A stem moves 8 mm inward when a tank loses its gas. The piece on its end must first work a switch and then let a red warning plate fall. Datum: the fixed body's outer face; z outward, stem at its full-gas position.

1. Stem: shoulder of 11.85 mm at z = 5, M6 thread from 7 to 17.
2. Switch: button of 5 mm diameter at z = 5, its tip rounded by 2.4 mm and 8.3 mm from the stem's axis. It trips after 0.5 to 1.3 mm and has 2.4 mm of travel.
3. Warning plate: its back face is at z = 14.5, with a 21 mm hole. It weighs about 13 g, must hang on this piece, and is released when the stem has moved 2.5 mm. It is later pushed back up by hand.
4. The body has a recess of 21 mm, 4 mm deep, round the stem.
5. Damp air, no grease, years without moving. 500 a year.

A single round piece can be both cam and hook, and its angle on the thread does not matter.

It is 20 mm in diameter and 12 mm long. Screwed against the stem's shoulder, it ends at z = 17. The warning plate therefore hangs on its last 2.5 mm and drops when the stem has moved that far.

The inner end is a cone, from 15.2 to 20 mm over 3.5 mm. With full gas, it just clears the button's round tip, by 0.1 mm. As the stem moves in, it pushes the button aside by 1.7 mm, past the trip point and within its travel. Even a switch that trips only at 1.3 mm does so after 2.1 mm of the stem's way, 0.4 mm before the plate drops. A flatter cone, from 15.6 to 20 mm over 4 mm, would trip this switch only after 2.56 mm, 0.06 mm too late. After 8 mm, the piece lies 3 mm deep in the 4 mm recess.

Acetal slides on button and plate without grease and cannot corrode onto them after years at rest. It is turned from red bar and tapped M6 right through.

The part in CadQuery (millimetres):

```python
"""Gas flag. Its inner end lies at z = 0 here, which is z = 5 from the brief's datum; z points outward in both."""

import cadquery as cq

FLAG_D = 20
FLAG_L = 12

r = FLAG_D / 2
result = (
    cq.Workplane("XZ")
    .polyline([(3, 0), (r - 2.4, 0), (r, 3.5), (r, FLAG_L), (3, FLAG_L)])  # the cone is steep enough to trip the switch before the plate drops
    .close()
    .revolve(360, (0, 0, 0), (0, 1, 0))
)
```
